First rotor of a two-stage server fan. It draws air in from its face and pushes it toward the second stage. Datum: axis, z = 0 at the joint between stages, inlet face at z = 28 mm.

- Steel cup, 37.6 mm outside, 35.2 mm inside, z = 7.8 to 24, floor 1.2 mm thick with four 3 mm holes at radius 13.2 mm; permanent joint, 27 mN m.
- Staked bush head on the floor: 8 mm across, 0.6 mm high.
- A 32 mm bore magnet ring in the cup needs a seat at z = 19.2.
- Duct radius 38.2 mm at z = 0, 38.4 mm at z = 21.5.
- Seven struts behind, up to z = 5; guard bars from z = 28.6.
- 250 rev/s anticlockwise seen from the inlet; 0.027 m³/s.
- Balance to G6.3 in two planes.
- V-0, air at 50 °C; 100,000 a year.

PBT-GF30 V0 is moulded straight over the cup. It flows through the four holes into a ring under the floor, which keys the impeller and forms the magnet's seat at z = 19.2.

Around the cup the hub is 44 mm across, 3.2 mm of plastic. That leaves 3,060 mm² of duct, so the air needs 8.9 m/s. The blades drop 15.5 mm over 62°, or 90 mm a turn; at 250 rev/s that is 22.5 m/s without slip, and the surplus makes pressure.

There are five blades, which share no factor with seven struts. Each covers 62° of its 72° pitch, so none overlaps the next and the mould opens along the axis without slides. Measured along the axis, they are 1 mm thick at the edges and 2.1 mm in the middle; square to the sloping blade, the middle is about 1.7 mm at the hub and 2.0 mm at the tip. Tips at radius 37.5 mm keep about 0.8 mm from the duct at the blades' lower edge.

Sixteen pockets in the hub's face and sixteen in its foot take putty for balancing in two planes.

The part in CadQuery (millimetres):

```python
"""Inlet impeller."""

import math
import cadquery as cq

FAN = 80
SKIN = 1.5
MAGNET_Z = 9.2
MAGNET_H = 10
MAGNET_BORE = 32
CUP_D, CUP_T, CUP_BEND, CUP_RIM, CUP_TOP = 37.6, 1.2, 2.4, 7.8, 24
KEY_D, KEY_R, KEYS = 3, 13.2, 4
BUSH_HEAD_D = 8
BUSH_HEAD_H = 0.6
HUB_R, HUB_LEAN, HUB_FOOT, HUB_TOP, TIP_R = 22, 0.35, 7, 26, 37.5
BALANCE_POCKETS, BALANCE_W, BALANCE_ANGLE, BALANCE_DEPTH = 16, 2, 16, 1.2
FOOT_POCKET_W, FOOT_POCKET_DEPTH = 1.4, 2.5  # the second plane of balancing
BLADE_LOW, BLADE_HIGH, BLADE_SKEW = 8, 23.5, 8
BLADE_STATIONS = ((0, 1), (0.12, 1.6), (0.26, 2), (0.42, 2.1), (0.59, 2), (0.79, 1.6), (1, 1))  # share of the depth, thickness
INLET_ROTOR = dict(blades=5, sweep=62, edges=(BLADE_HIGH, BLADE_LOW), shoulder=1, pocket_r=19, eye=(11.2, 12, 0.4))


def turned(points):
    """A solid of revolution about z from (r, z) corners."""
    return cq.Workplane("XZ").polyline(points).close().revolve(360, (0, 0, 0), (0, 1, 0))


def make_cup_form(diameter, top, bend):
    return (
        cq.Workplane("XY", origin=(0, 0, CUP_RIM))
        .circle(diameter / 2)
        .extrude(top - CUP_RIM)
        .edges(">Z")
        .fillet(bend)
    )


def blade_stations(sweep, edges):
    """(angle, height, thickness) from the leading to the trailing edge."""
    lead, trail = edges
    return [(-sweep * k / (len(BLADE_STATIONS) - 1), lead + share * (trail - lead), thick)
            for k, (share, thick) in enumerate(BLADE_STATIONS)]


def blade_plane(angle):
    """Its x runs out along the blade; it passes beside the axis, which sweeps the tip forward."""
    c, s = math.cos(math.radians(angle)), math.sin(math.radians(angle))
    return cq.Plane(origin=(BLADE_SKEW * s, -BLADE_SKEW * c, 0), xDir=(c, s, 0), normal=(s, -c, 0))


def blade_section(angle, x0, x1, z0, z1):
    """A rectangular wire in the blade plane at this angle."""
    plane = blade_plane(angle)
    corners = [(x0, z0), (x1, z0), (x1, z1), (x0, z1)]
    return cq.Wire.makePolygon([plane.toWorldCoords(p) for p in corners], close=True)


def around(solid, count):
    """Copies of a solid, evenly turned about z."""
    return cq.Workplane("XY").polarArray(0, 0, 360, count).eachpoint(lambda loc: solid.moved(loc))


def make_under_blades(blades, sweep, edges):
    """What lies under the mould's parting, which runs through the middle of each blade and ramps up to the next."""
    stations = [(angle, height) for angle, height, _ in blade_stations(sweep, edges)] + [(-360 / blades, edges[0])]
    sector = cq.Solid.makeLoft(
        [blade_section(angle, HUB_R - 3.5, FAN, -FAN, height) for angle, height in stations], True
    )
    return around(sector, blades)


def make_impeller(blades, sweep, edges, shoulder, pocket_r, eye):
    """Turns anticlockwise seen from its own face; moulded over the cup, and through its holes into a ring that seats the magnet."""
    root, tip = (math.sqrt(r**2 - BLADE_SKEW**2) for r in (HUB_R - SKIN, TIP_R))
    under = make_under_blades(blades, sweep, edges)
    ceiling, seat = CUP_TOP - CUP_T, MAGNET_Z + MAGNET_H

    # the hub is drafted upward over the blades and downward under them
    impeller = (
        turned([(0, HUB_FOOT), (HUB_R + HUB_LEAN, HUB_FOOT), (HUB_R, HUB_TOP), (0, HUB_TOP)])
        .edges(">Z")
        .fillet(shoulder)
        .cut(under)
        .union(turned([(0, HUB_FOOT), (HUB_R - HUB_LEAN, HUB_FOOT), (HUB_R, BLADE_HIGH + 0.3), (0, BLADE_HIGH + 0.3)]))
        .cut(make_cup_form(CUP_D, CUP_TOP, CUP_BEND + CUP_T))
        .cut(cq.Workplane("XY").circle(CUP_D / 2).extrude(CUP_RIM))
    )
    inner, outer, depth = eye
    impeller = impeller.cut(
        turned([(inner, HUB_TOP), (inner, HUB_TOP - depth), (outer, HUB_TOP - depth), (outer + depth / 8, HUB_TOP)])
    )

    bush_head = cq.Workplane("XY", origin=(0, 0, CUP_TOP)).circle(BUSH_HEAD_D / 2).extrude(BUSH_HEAD_H)
    keys = (
        cq.Workplane("XY", origin=(0, 0, CUP_TOP))
        .polarArray(KEY_R, 0, 360, KEYS)
        .circle(KEY_D / 2)
        .extrude(-CUP_T)
    )
    ring = turned([
        (KEY_R - KEY_D, ceiling), (KEY_R - KEY_D + 0.2, ceiling - 1), (MAGNET_BORE / 2 - 1, ceiling - 1), (MAGNET_BORE / 2, seat),
        (CUP_D / 2, seat), (CUP_D / 2, ceiling),
    ]).intersect(make_cup_form(CUP_D - 2 * CUP_T, ceiling, CUP_BEND))
    impeller = impeller.cut(bush_head).union(keys).union(ring)

    blade = cq.Solid.makeLoft([
        blade_section(angle, root, tip, height - thick / 2, height + thick / 2)
        for angle, height, thick in blade_stations(sweep, edges)
    ])
    impeller = impeller.union(around(blade, blades))

    # pockets for putty in face and foot: the finished rotor is balanced in these two planes, to ISO 21940 G6.3
    outline = cq.Sketch().rect(BALANCE_W, pocket_r * math.radians(BALANCE_ANGLE)).vertices().fillet(0.5)
    face_pocket = (
        cq.Workplane(cq.Plane(origin=(pocket_r, 0, HUB_TOP), xDir=(1, 0, 0), normal=(0, 0, -1)))
        .placeSketch(outline)
        .extrude(BALANCE_DEPTH, taper=3)
    )
    foot_pockets = (
        cq.Workplane("XY", origin=(0, 0, HUB_FOOT))
        .polarArray(CUP_D / 2, 0, 360, BALANCE_POCKETS)
        .rect(2 * FOOT_POCKET_W, CUP_D / 2 * math.radians(BALANCE_ANGLE))
        .extrude(FOOT_POCKET_DEPTH, taper=3)
    )
    return impeller.cut(around(face_pocket.val(), BALANCE_POCKETS)).cut(foot_pockets)


result = make_impeller(**INLET_ROTOR)
```
